Design the socket in which a UV lamp's quartz sleeve stands. Datum: the lamp's axis and the top of the deck.

- **Deck:** a 50.5 mm hole on the axis, and holes for M4 screws from below, 31.5 mm to either side. Cooling air leaves downward through the hole.
- **Sleeve:** its rubber end ring is 54.4 mm across at the rim and 14 mm high, and rests 4 mm above the deck. Its air holes reach out to radius 21. It is lowered blind from 1 m above.
- **Reflector:** stands behind the lamp. A tongue 12 mm wide, its back 32.4 mm from the axis, takes a 3.2 mm rivet 75 mm up.
- **Room:** 37 mm radius, because of a leg beside it.
- **Light:** must leave forward from 70 mm up or lower.

Load: lamp, sleeve and spring, 21 N down. Wet wiping and UV-C. 960 a year.

Nearly everything here is round about the lamp's axis, so the cup is turned from 6061-T6, which UV-C does not age, and anodised.

From the bottom up:
- a 50 mm spigot, 2 mm deep, centres it in the deck;
- a 44 mm air hole leaves a ledge at 4 mm, outside the ring's air holes;
- a 55.2 mm seat gives the ring 0.4 mm all round;
- a cone from 13 to 23 mm up leads the ring down into it;
- a 66 mm bore above lets the edges of the reflector's tongue lie on the wall.

The outside is 70 mm, 2 mm inside the room allowed. The thick wall round the seat takes the two M4 threads, in holes 12 mm deep.

A window with 25 mm corners is then milled in the front, down to 65 mm. The back stays 85 mm high to carry the rivet. The 21 N bears straight down through the ledge.

The model, in CadQuery:

```python
"""Lamp cup."""

import cadquery as cq

TAP_DRILL = {3: 2.5, 4: 3.3, 5: 4.2, 8: 6.8}
CUP_D, CUP_BORE, CUP_SEAT_D, CUP_SEAT, CUP_LEDGE = 70, 66, 55.2, 13, 4
CUP_FUNNEL = 23  # a cone from this height leads the sleeve's ring down into its seat
CUP_AIR_D, CUP_SPIGOT_D, CUP_SPIGOT, CUP_EDGE = 44, 50, 2, 0.5
CUP_RIM = 65
WINDOW_H, WINDOW_W, WINDOW_R, WINDOW_X = 20, 76, 25, 6
CUP_SCREW_R, M4_THREAD, M4_DRILL = 31.5, 9, 12
RIVET_HOLE = 3.3


def blind_hole(plane, places, d, depth):
    return plane.pushPoints(places).circle(d / 2).extrude(depth)


def tapped_hole(plane, places, d, thread, drilled):
    return blind_hole(plane, places, d, thread).union(blind_hole(plane, places, TAP_DRILL[d], drilled))


def mouth_profile(rim):
    """The cup's half section from the outside over the mouth down to the ring's seat."""
    top, e = rim + WINDOW_H, CUP_EDGE
    return [(CUP_D / 2 - e, 0), (CUP_D / 2, e), (CUP_D / 2, top - e), (CUP_D / 2 - e, top), (CUP_BORE / 2 + e, top), (CUP_BORE / 2, top - e), (CUP_BORE / 2, CUP_FUNNEL), (CUP_SEAT_D / 2, CUP_SEAT)]


CUP_PROFILE = mouth_profile(CUP_RIM) + [(CUP_SEAT_D / 2, CUP_LEDGE), (CUP_AIR_D / 2, CUP_LEDGE), (CUP_AIR_D / 2, -CUP_SPIGOT), (CUP_SPIGOT_D / 2 - CUP_EDGE, -CUP_SPIGOT), (CUP_SPIGOT_D / 2, CUP_EDGE - CUP_SPIGOT), (CUP_SPIGOT_D / 2, 0)]
CUP_HOLES = [(0, s * CUP_SCREW_R) for s in (-1, 1)]
profile = CUP_PROFILE
rim = CUP_RIM
holes = CUP_HOLES

# the round-cornered end of the lamp's window
window = (
    cq.Workplane("YZ", origin=(WINDOW_X, 0, rim + WINDOW_W / 2))
    .rect(WINDOW_W, WINDOW_W)
    .extrude(CUP_D / 2)
    .edges("|X")
    .fillet(WINDOW_R)
)

socket = (
    cq.Workplane("XZ")
    .polyline(profile)
    .close()
    .revolve(360, (0, 0, 0), (0, 1, 0))
    .cut(window)
    .cut(tapped_hole(cq.Workplane("XY"), holes, 4, M4_THREAD, M4_DRILL))
    .cut(blind_hole(cq.Workplane("YZ", origin=(0, 0, rim + WINDOW_H / 2)), [(0, 0)], RIVET_HOLE, -CUP_D))
)

result = socket
```
